This part closes the floor ahead of a robot cleaner's right drive wheel and carries the wheel's swinging arm. It is fitted from below with the arm already on it.

Datum: robot centre at floor level; x rearward, y right, z up.
- Chassis opening: x −68.25 to −18.75, y 73.25 to 138.55, within radius 148.45, which leaves 0.25 mm round the cover. Beyond y 100.5 the cover ends at x −35, for the tyre; beyond y 122 the opening starts at x −73.25. The underside is flat at z 10 and rises 1 in 4 beyond radius 122. At the front edge the side brush's dish hollows it: a sphere of radius 69 about (−98, 106), z −49.5.
- Chassis bosses for 2.2 mm screws: (−63, 79) and (−23.5, 95) at z 14.2; (−68.5, 126) at z 20.
- Arm pivot: 3 × 32 mm steel pin, knurled at one end, at x −55, z 27, from y 102.7 to 134.7. The arm fills y 105.7 to 131.0. Load 30 N.
- Lower stop: the arm's 28 mm motor sleeve stops with its axis at x −37.4, z 39.8.
- Microswitch, 12.8 × 5.8 × 6.5 mm: centre (−37.5, 93.4), base z 20.5, screw holes at z 22, 6.5 apart.
- Keep dirt in the wheel's well up to z 27, from x −63.5 and y 98.
- 100,000 a year.

Pivot, stop and switch must agree with one another, so I mould them on one ABS plate. The wheel module can then be built and tried before it enters the robot.

The plate is 2.4 mm thick and follows the underside. Two lugs, 3.5 mm thick at the pin, stand 0.2 mm clear of each end of the arm. Their holes are 2.98 mm, and the pin's knurled end holds it in. The pin keeps the ABS stretched by 0.02 / 2.98 = 0.7%, and ABS bears only about 1% for long: holes of 2.96 mm would stretch it by 0.04 / 2.96 = 1.4%. The pin reaches 2.8 mm into the inner lug. Even if that lug takes all 30 N, it bears 30 / (3 × 2.8) = 3.6 MPa.

A cross rib rises to z 25.8, exactly under the motor sleeve at full drop. Two joined posts hold the switch by its own holes. Low walls in front of and beside the tyre close the well.

The three screws go up through sunk bosses, so no head touches the floor. Lugs, posts and walls all rise in the direction of draw, with draft.

The model, in CadQuery:

```python
"""Right wheel cover. Closes the floor and the front of the wheel's well, and carries the arm's pivot, its lower stop and the drop switch."""

import cadquery as cq
from math import asin, atan2, cos, degrees, hypot, radians, sin, tan

DRAFT = 0.6
WALL = 2.4
ROOT_R = 0.5
PILOT = {1.7: 1.35, 2.2: 1.75, 2.9: 2.3}  # cored holes for the thread-forming screws
CLEAR = {1.7: 1.9, 2: 2.2, 2.2: 2.5, 2.5: 2.7, 2.9: 3.2, 3: 3.2}


def polar(r, angle, about=(0, 0)):
    return about[0] + r * cos(radians(angle)), about[1] + r * sin(radians(angle))


BODY_R, FLOOR_Z, FLAT_R, CONE_SLOPE = 168, 10, 122, 0.25
RIM_R = 151
WHEEL_STAGES = ((0.5, 11, 48), (0.6, 12, 44), (0.7, 12, 42))


def reach(stages):
    """From the first axis of these stages to the last."""
    return sum(m * (a + b) / 2 for m, a, b in stages)


WHEEL_X = 5
TYRE_R = 34.5
OPENING = [(-35, 100.5), (42, 100.5), (42, 123.5), (22.5, 123.5), (22.5, 138.3), (-35, 138.3)]
ARM_Y = 120.7
ARM_LINE = 167
PIVOT, PIVOT_D, PIVOT_R, NOSE_W, LUG_T, ARM_SWING = (-60, -7.5), 3, 4.5, 10.3, 3.5, 24  # 25 mm of drop
PIVOT_PLAY = 0.2
SLEEVE_R = 14
SLEEVE_L = 15
COVER_SCREWS = [(-63, 79, 14.2), (-23.5, 95, 14.2), (-68.5, 126, 20)]  # x, y and the height of the seat
COVER_Y = 73.5
WELL_X = (-63.5, 44.6)
WELL_Y = (98.2, 140.6)
WELL_T = 2
WELL_FRONT_Z = 27
WELL_STEP = -18
DROP_SWITCH = (-37.5, 93.4, 20.5)
SWITCH_T = 5.8
SWITCH_HOLES = [(-3.25, 1.5), (3.25, 1.5)]
BRUSH = (-98, 106)
DISH_R, DISH_Z = 69, 19.5


def underside(r):
    return FLOOR_Z + max(0, r - FLAT_R) * CONE_SLOPE


def block(xs, ys, z0, z1):
    """A block that narrows by the draft toward z1."""
    return (
        cq.Workplane("XY", origin=(sum(xs) / 2, sum(ys) / 2, z0))
        .rect(xs[1] - xs[0], ys[1] - ys[0])
        .extrude(z1 - z0, taper=DRAFT)
    )


def boss(x, y, d, root, tip):
    """A round post, d across at the tip."""
    height = tip - root
    return cq.Solid.makeCone(d / 2 + height * tan(radians(DRAFT)), d / 2, height, cq.Vector(x, y, root))


def bore(x, y, d, z0, z1):
    return cq.Workplane("XY", origin=(x, y, z0)).circle(d / 2).extrude(z1 - z0)


def bore_along_y(spots, d, y0, y1):
    """Holes at (x, z), from y0 to y1."""
    return cq.Workplane("XZ", origin=(0, y1, 0)).pushPoints(spots).circle(d / 2).extrude(y1 - y0)


def tub(inset=0):
    """The chassis as a solid, inset from its skin."""
    dish = cq.Workplane("XZ", origin=(*BRUSH, DISH_Z - DISH_R)).sphere(DISH_R + inset)
    return (
        cq.Workplane("XZ")
        .polyline([(0, FLOOR_Z + inset), (FLAT_R, FLOOR_Z + inset), (BODY_R, underside(BODY_R) + inset), (BODY_R, 80), (0, 80)])
        .close()
        .revolve(360, (0, 0), (0, 1))
        .cut(dish)
    )


def cover_plan(gap=0):
    """The right wheel module's cover."""
    front, rear, inner = -68 - gap, -19 + gap, COVER_Y - gap
    (x, y), outer = OPENING[0], OPENING[-1][1]
    return (
        cq.Sketch()
        .polygon([(front, inner), (rear, inner), (rear, y + gap), (x + gap, y + gap), (x + gap, outer + gap),
                  (front - 5, outer + gap), (front - 5, 122 - gap), (front, 117 - gap), (front, inner)])
        .vertices("<Y")
        .fillet(5 + gap)
        .reset()
        .circle(RIM_R - 2.8 + gap, mode="i")
    )


PIVOT_AT = (WHEEL_X + PIVOT[0], TYRE_R + PIVOT[1])
MOTOR = polar(reach(WHEEL_STAGES), ARM_LINE)
ARM = (MOTOR[0] - PIVOT[0], MOTOR[1] - PIVOT[1])
MOTOR_DOWN = polar(hypot(*ARM), degrees(atan2(ARM[1], ARM[0])) - ARM_SWING, PIVOT_AT)  # x and height, with the wheel hanging free
LUGS = (ARM_Y - SLEEVE_L - PIVOT_PLAY - LUG_T, ARM_Y + NOSE_W + PIVOT_PLAY)
SWITCH_FACE, SWITCH_SCREWS = DROP_SWITCH[1] + SWITCH_T / 2, [(DROP_SWITCH[0] + x, DROP_SWITCH[2] + z) for x, z in SWITCH_HOLES]


def lug(y):
    """An ear for the pivot pin, wider at its foot."""
    x, z = PIVOT_AT
    foot_r = PIVOT_R + 0.5
    lean = degrees(asin((foot_r - PIVOT_R) / (z - FLOOR_Z)))
    foot = (x, FLOOR_Z)
    return (
        cq.Workplane("XZ", origin=(0, y + LUG_T + 1, 0))
        .moveTo(*polar(foot_r, lean, foot))
        .lineTo(*polar(PIVOT_R, lean, PIVOT_AT))
        .threePointArc((x, z + PIVOT_R), polar(PIVOT_R, 180 - lean, PIVOT_AT))
        .lineTo(*polar(foot_r, 180 - lean, foot))
        .close()
        .extrude(LUG_T + 2)
        .intersect(block((x - 10, x + 10), (y - 0.18, y + LUG_T + 0.18), FLOOR_Z, z + 10))
    )


face = SWITCH_FACE - 0.1
body = lug(LUGS[0]).union(lug(LUGS[1]))
for sx, sz in SWITCH_SCREWS:
    body = body.union(block((sx - 2.1, sx + 2.1), (face, face + 4.2), FLOOR_Z, sz + 2.2))
body = (
    body
    .union(block([sx for sx, _ in SWITCH_SCREWS], (face, face + 2), FLOOR_Z, SWITCH_SCREWS[0][1] + 2.2))
    .union(block((MOTOR_DOWN[0] - 1.1, MOTOR_DOWN[0] + 1.1), (ARM_Y - SLEEVE_L + 2, ARM_Y - 1), FLOOR_Z, MOTOR_DOWN[1] - SLEEVE_R))
    .union(block((WELL_X[0], WELL_X[0] + WELL_T), WELL_Y, FLOOR_Z, WELL_FRONT_Z))
    .union(block((WELL_X[0] + 0.5, WELL_STEP - 1.5), (WELL_Y[0] - 0.3, WELL_Y[0] + WELL_T - 0.3), FLOOR_Z, WELL_FRONT_Z))
    .intersect(cq.Workplane("XY", origin=(0, 0, FLOOR_Z)).placeSketch(cover_plan(-0.2)).extrude(60 - FLOOR_Z, taper=DRAFT))
)
for cx, cy, seat in COVER_SCREWS:
    body = body.union(boss(cx, cy, 7.4, FLOOR_Z, seat))

floor_layer = tub().cut(tub(WALL))
body = (
    body
    .intersect(tub(WALL / 2))
    .union(floor_layer)
    .intersect(cq.Workplane("XY").placeSketch(cover_plan()).extrude(60))
)


def at_well_root(edge):
    """Whether the edge runs along the foot of the well's walls."""
    x, y, z = edge.Center().toTuple()
    inside = WELL_X[0] + WELL_T
    return z < 17 and (abs(x - inside) < 0.2 or (abs(y - WELL_Y[0] - 0.7) < 1.1 and x > inside))


body = body.edges().filter(at_well_root).fillet(ROOT_R)

body = body.cut(bore_along_y([PIVOT_AT], PIVOT_D - 0.02, LUGS[0] - 0.5, LUGS[1] + LUG_T + 1))  # ABS bears only 1% of strain: the pin holds by its knurl
body = body.cut(bore_along_y(SWITCH_SCREWS, PILOT[1.7], face - 1, face + 5))
for cx, cy, seat in COVER_SCREWS:
    body = body.cut(bore(cx, cy, 4.7, FLOOR_Z - 1, seat - 1.6))
    body = body.cut(bore(cx, cy, CLEAR[2.2], FLOOR_Z, seat))

result = body
```
